- Joins two tubes into one hollow drive shaft at mid-length, and steadies a thinner shaft that turns inside it. Without this support the thin shaft would whirl.
- Tubes: 55 mm outside, ends bored 48.6 mm for 13 mm. They are pressed on and welded, with their ends 70 mm apart.
- Needle bearing: cup 42 mm across, 20 mm wide, at the middle of the sleeve. It is pushed in through the rear tube after welding and must stop at the right depth.
- The inner shaft comes from the front and is up to 35 mm across.
- Torque through the joint: 85 N m, reversing. Sideways load on the bearing: under 100 N.
- 300 needed each year.

Loads are small here; what counts is that tube, bearing and tube share one axis. I turn the sleeve from S355 bar, which welds well to the tubes. Both spigots and the bearing's seat are then ground true to each other.

The body is 55 mm across and 70 mm long, flush with the tubes. A 12 mm spigot at each end is 0.04 mm over the tube's bore, so the press fit lines up the joint before it is welded. The length keeps heat away: each weld lies 25 mm from the nearer edge of the bearing seat.

Inside, the sleeve is bored to 42.3 mm, so the 42 mm cup slides in freely from the rear. Only the middle 20 mm are tight, at 41.97 mm. A 3 mm wide collar, 38 mm inside, stops the cup there, so the fitter can push it home blind, half a metre down the tube. The collar still clears the 35 mm inner shaft by 1.5 mm all round. The spigots keep a wall of 3.2 mm, about that of the tubes.

The part in CadQuery (millimetres):

```python
"""Outer guide sleeve."""

import cadquery as cq

LEAD_IN = 0.5

SPIGOT, SPIGOT_GRIP, GUIDE_HALF = 12, 0.04, 35
NEEDLE_GRIP = 0.03
MIDDLE_GUIDE = (35.06, 42, 20)  # needle cup: bore, outside, length
TUBE_D, TUBE_WALL = 55, 3.5
SHOULDER_D = 38

socket = TUBE_D - 2 * TUBE_WALL + 0.6
end = GUIDE_HALF + SPIGOT
cup_half = MIDDLE_GUIDE[2] / 2

# Radii
body = TUBE_D / 2
spigot = (socket + SPIGOT_GRIP) / 2
passage = (MIDDLE_GUIDE[1] + 0.3) / 2
seat = (MIDDLE_GUIDE[1] - NEEDLE_GRIP) / 2
shoulder = SHOULDER_D / 2

# z = 0 is its middle. The needle cup comes through the rear tube, and stops on a shoulder.
# Corners that stand out are chamfered.
outside = [
    (spigot - LEAD_IN, -end),
    (spigot, -end + LEAD_IN),
    (spigot, -GUIDE_HALF),
    (body - LEAD_IN, -GUIDE_HALF),
    (body, -GUIDE_HALF + LEAD_IN),
    (body, GUIDE_HALF - LEAD_IN),
    (body - LEAD_IN, GUIDE_HALF),
    (spigot, GUIDE_HALF),
    (spigot, end - LEAD_IN),
    (spigot - LEAD_IN, end),
]
bore = [
    (passage + LEAD_IN, -end),
    (passage, -end + LEAD_IN),
    (passage, -cup_half),
    (seat, -cup_half + passage - seat),
    (seat, cup_half),
    (shoulder + LEAD_IN, cup_half),
    (shoulder, cup_half + LEAD_IN),
    (shoulder, cup_half + 3 - LEAD_IN),
    (shoulder + LEAD_IN, cup_half + 3),
    (passage, cup_half + 3),
    (passage, end - LEAD_IN),
    (passage + LEAD_IN, end),
]

result = (
    cq.Workplane("XZ")
    .polyline(outside + bore[::-1])
    .close()
    .revolve(360, (0, 0, 0), (0, 1, 0))
)
```
